Each of the eight channels of an air-cushion pipette, 9 mm apart, needs one piece that is both pump barrel and taper for a disposable tip, 40,000 a year in all. With heights from the taper's lower end at rest, the tip's mouth sits at 7 mm (bore narrowing 0.07 mm per mm, relieved but for a 4.85 mm sealing ring at 2 mm, 0.04 mm press), an ejector plate with a 5.9 mm hole reaches up to 11.8 mm, case slots guide the piece at 17.5 to 19 mm (6.96 mm wide) and 32 to 33.5 mm (6.76 mm), and a piston seal for a 5 mm bore sweeps 14.7 to 33 mm. A spring, 7 mm inside and 8.6 mm outside, fills 20.5 to 32 mm and holds it on the lower slot with 7.6 N; it yields 1 mm to a stop at 36 mm, bears 25 N upward, and meets vapour and 121 °C steam.

The seal needs a smooth, parallel bore and the tip an unbroken taper. I mould the piece in PVDF, which bears steam and vapour, part the tool at the flange so that no line crosses the cone, and ream the drafted bore to 5 mm.

Above a 0.3 mm lead-in, the cone widens 0.07 mm per mm: at 2 mm it measures 4.89 mm, which gives the 0.04 mm press on the tip's sealing ring. It stays within 5.5 mm up to 11.9 mm, to clear the ejector plate.

The spring's 7 mm inside limits the barrel to 6.8 mm, so its wall is 0.8 to 0.9 mm below the mouth. An 8.4 mm flange carries the spring and leaves 0.6 mm to the next channel.

The bore's floor ends at 13.3 mm, 0.4 mm below the seal's lowest position with the cone yielded. The barrel ends at 35 mm, 1 mm below the stop, with a 5.6 mm mouth for the seal.

The part in build123d (millimetres):

```python
"""Cylinder."""

from build123d import *

TIP_LENGTH = 51
TIP_SEAT = 7
CONE_END, CONE_LENGTH, CONE_TAPER, CONE_LEAD_IN = 4.75, 10, 0.07, 0.3
CYLINDER = 6.8
CYLINDER_FLANGE = 8.4
BORE = 5
BORE_FLOOR = 13.3
CONE_YIELD = 1
HEAD_Z = 52.5
CONE_Z = TIP_LENGTH - TIP_SEAT - HEAD_Z
WALL = 1.5
CASE_LOW = 9
FLANGE_Z = CASE_LOW + WALL
STOP_RIB = 27.5


def turned(*points):
    """A round body about Z from its (radius, height) outline."""
    with BuildPart() as body:
        with BuildSketch(Plane.XZ):
            Polygon(*points, align=None)
        revolve()
    return body.part


r, rim, flange, top = CYLINDER / 2, CYLINDER_FLANGE / 2, FLANGE_Z - CONE_Z, STOP_RIB - CONE_YIELD - CONE_Z
with BuildPart() as cylinder:
    add(turned((0, 0), (CONE_END / 2 - CONE_LEAD_IN, 0), *[((CONE_END + z * CONE_TAPER) / 2, z) for z in (CONE_LEAD_IN, CONE_LENGTH)],
               (2.75, 11.9), (r - 0.07, 13), (r, flange), (rim, flange), (rim, flange + WALL), (r, flange + WALL), (r - 0.13, top), (0, top)))
    # air passage, bore and lead-in for the seal
    add(turned((0, 0), (1.05, 0), (1.2, BORE_FLOOR - 0.8), (BORE / 2, BORE_FLOOR), (BORE / 2, top - 0.8), (2.8, top), (0, top)), mode=Mode.SUBTRACT)

result = cylinder.part
```
